- A removable cover for an upright 1U opening in a server cabinet's 2 mm steel baffle. Its front must look like a standard 1U panel, 482.6 × 43.66 mm.
- From the opening's middle, on the sheet's front: opening 451 × 44.45 mm; M6 cage nuts behind 9.5 mm square holes at ±232.55 mm along; empty squares 15.875 mm to either side of each, to be covered too.
- The nuts' barbs stand 0.45 mm out of the sheet, over 10.7 × 6 mm.
- Captive screws come in ferrules: 8 mm barrel, 12 mm rim 1.5 mm thick, 6.5 mm long overall, bearing on the nut at the sheet's back. Heads are 12 mm across and 4.6 mm high.
- The cabinet door leaves 15 mm.
- A hand pushes it with 100 N, and pulls it off bare-handed.
- Plastics must be V-0. 9,000 a year.

Nine thousand a year justify an injection mould, and V-0 ABS meets the fire rating. The panel is a shell 10 mm high, open at the back, with 2 mm walls and 1 degree of draft.

A thin rim, 48.5 mm wide, laps the steel by 2 mm on each long side. It closes the opening and takes a push straight onto the sheet.

The ferrule fixes the screw seat: 6.5 mm less its 1.5 mm rim and the 2 mm sheet leaves 3 mm. Wells 7 mm deep give that seat, and the screw heads end at 3 + 1.5 + 4.6 = 9.1 mm, below the front. A recess 0.7 mm deep under each seat clears the nut's barbs.

At the four empty squares, bosses reach down to the sheet and cover the holes. Their slots look like a standard panel's but are blind, with a 1.5 mm floor. Four pockets, 26 × 11 mm and 6 mm deep, give fingers a grip; their floors keep to 2 mm.

The model, in CadQuery:

```python
"""Blind panel. 1U panel to IEC 60297, open at the back; its rim lies on z = 0."""

import cadquery as cq

PANEL_L, PANEL_W = 482.6, 43.66
HOLE_SPAN, HOLE_PITCH = 465.1, 15.875
PANEL_H = 10
WALL, DRAFT = 2, 1
PANEL_R, EDGE_R, ROOT_R = 3.5, 1, 0.6
RIM = (48.5, 460)  # a thin rim laps the steel beside the opening
POCKET, POCKET_R, POCKET_DEPTH = (26, 11), 2, 6
POCKET_PITCH, POCKETS = 136, 4
WELL_D, WELL_DEPTH = 13.5, 7
BOSS_D, BARB_ROOM = 16, (12, 7.5, 0.7)
PANEL_SLOT = (12, 7)
SLOT_BOSS, SLOT_FLOOR = (11, 15), 1.5  # the outer slots are blind, and cover the unused square holes
SEAT_Z = PANEL_H - WELL_DEPTH
FERRULE_D = 8


def level(z, half_width=PANEL_W):
    return cq.selectors.BoxSelector(
        (-half_width, -PANEL_L, z - 0.01), (half_width, PANEL_L, z + 0.01), boundingbox=True
    )


def block(width, length, radius, height, z=0, grid=(1, 1, 1, 1)):
    """Drafted blocks with rounded corners, extruded from z."""
    return (
        cq.Workplane("XY", origin=(0, 0, z))
        .rarray(*grid)
        .rect(width - 2 * radius, length - 2 * radius)
        .offset2D(radius)
        .extrude(height, taper=DRAFT)
    )


front = cq.Workplane("XY", origin=(0, 0, PANEL_H))
back = cq.Workplane("XY", origin=(0, 0, PANEL_H - WALL))
pockets, wells = (1, POCKET_PITCH, 1, POCKETS), (1, HOLE_SPAN, 1, 2)

part = block(PANEL_W, PANEL_L, PANEL_R, PANEL_H).faces(">Z").edges().fillet(EDGE_R)
part = part.union(block(*RIM, WALL, WALL))

# hollow back, between the bosses
part = part.cut(
    block(PANEL_W - 2 * WALL, PANEL_L - 2 * WALL, PANEL_R - WALL, PANEL_H - WALL)
)
part = part.edges(level(PANEL_H - WALL)).fillet(ROOT_R)

# backs of the grip pockets
part = part.union(
    block(
        POCKET[0] + 2 * WALL,
        POCKET[1] + 2 * WALL,
        POCKET_R + WALL,
        -POCKET_DEPTH,
        PANEL_H - WALL,
        pockets,
    )
)
part = part.edges(level(PANEL_H - WALL, POCKET[0] / 2 + 2 * WALL)).fillet(ROOT_R)

# grip pockets
part = part.cut(block(*POCKET, POCKET_R, -POCKET_DEPTH, PANEL_H, pockets))
part = part.edges(level(PANEL_H - POCKET_DEPTH)).fillet(ROOT_R)

# bosses for the screws and the slots, down to the baffle
part = part.union(
    back.rarray(*wells).circle(BOSS_D / 2).extrude(WALL - PANEL_H, taper=DRAFT)
)
part = part.union(
    block(
        *SLOT_BOSS,
        EDGE_R,
        WALL - PANEL_H,
        PANEL_H - WALL,
        (2 * HOLE_PITCH, PANEL_L - WALL - SLOT_BOSS[1], 2, 2),
    )
)

# wells for the screw heads
part = part.cut(
    front.rarray(*wells).circle(WELL_D / 2).extrude(-WELL_DEPTH, taper=DRAFT)
)

# outer slots
part = part.cut(
    front.rarray(2 * HOLE_PITCH, PANEL_L - 2 * WALL - PANEL_SLOT[0], 2, 2)
    .slot2D(*PANEL_SLOT, 90)
    .extrude(SLOT_FLOOR - PANEL_H, taper=DRAFT)
)
part = part.edges(level(SLOT_FLOOR) + level(SEAT_Z)).fillet(ROOT_R)

# seat of the ferrule, and room for the cage nut's barbs
part = part.cut(cq.Workplane("XY").rarray(*wells).circle(FERRULE_D / 2).extrude(PANEL_H))
part = part.cut(
    cq.Workplane("XY").rarray(*wells).box(*BARB_ROOM, centered=(True, True, False))
)

result = part
```
